When the user pushes a gripper's front slide home, something should catch it without marking its black anodised back. That is this pad. Datum: the face of the block that carries it, at the block's lower edge (x right, z up; mm).
- Block face: x -16 to 6, with M2.5 threads 5 mm deep at (-7.2, 16.5) and (-3.7, 11.6), for countersunk screws 6 mm long.
- The slide's head comes to rest 2 mm in front of the block. Its flat back spans z 5 to 18 and reaches right to x 4.
- The slide's blade passes on the left, with its near side at x -11, and must not rub.
- Load: a hand push, about 50 N.
- Dry bench, 600 a year.

Acetal is softer than the anodised layer and slides well, and a piece this small is quickly milled from sheet without a mould.

The head must stop 2 mm from the block, so the floor is 2 mm thick. The screws' heads are countersunk flush in it, because the slide lands right on top of them. With that floor, a 6 mm screw has 4 mm in the thread.

Round the floor I leave a rim 1.8 mm wide that stands 1 mm higher and frames the head, 0.2 mm clear of it on the right. The left side is open, since the head runs out that way. The pad's left edge stays at x -10.6, which gives the blade 0.4 mm. Over the contact area of roughly 14 by 13 mm, 50 N is about 0.3 MPa, far below what acetal bears.

CAD program (CadQuery, mm):

```python
"""Stop pad."""

import cadquery as cq

CLEARANCE = {1.6: 1.8, 2.5: 2.9, 3: 3.4, 4: 4.5}
SUNK_HEAD = {2.5: (5.6, 1.5), 3: (6.72, 2)}  # ISO 10642: head, key
PASSING = 0.4
SPLITTER_LEFT = -16
SPLITTER_RIGHT = 6
GROOVE_DEPTH = 5
GROOVE_X = SPLITTER_LEFT + GROOVE_DEPTH
PAD_LEFT, PAD_H, PAD_T, PAD_FLOOR, PAD_RIM, PAD_R = GROOVE_X + PASSING, 22, 3, 2, 1.8, 5
PAD_SCREWS = [(-7.2, 16.5), (-3.7, 11.6)]

recess = (
    cq.Workplane("XZ", origin=(PAD_LEFT - 5, -PAD_FLOOR, PAD_RIM))
    .box(SPLITTER_RIGHT - PAD_RIM - (PAD_LEFT - 5), PAD_H - 2 * PAD_RIM, PAD_T, centered=False)
    .edges("|Y and >X and <Z").fillet(2.2)
    .edges("|Y and >X and >Z").fillet(2.5)
)

pad = (
    cq.Workplane("XZ", origin=(PAD_LEFT, 0, 0))
    .box(SPLITTER_RIGHT - PAD_LEFT, PAD_H, PAD_T, centered=False)
    .edges("|Y and >X and <Z").fillet(1)
    .edges("|Y and >X and >Z").fillet(PAD_R)
    .cut(recess)
    .copyWorkplane(cq.Workplane("XZ", origin=(0, -PAD_FLOOR, 0)))
    .pushPoints(PAD_SCREWS)
    .cskHole(CLEARANCE[2.5], SUNK_HEAD[2.5][0], 90)
)

result = pad
```
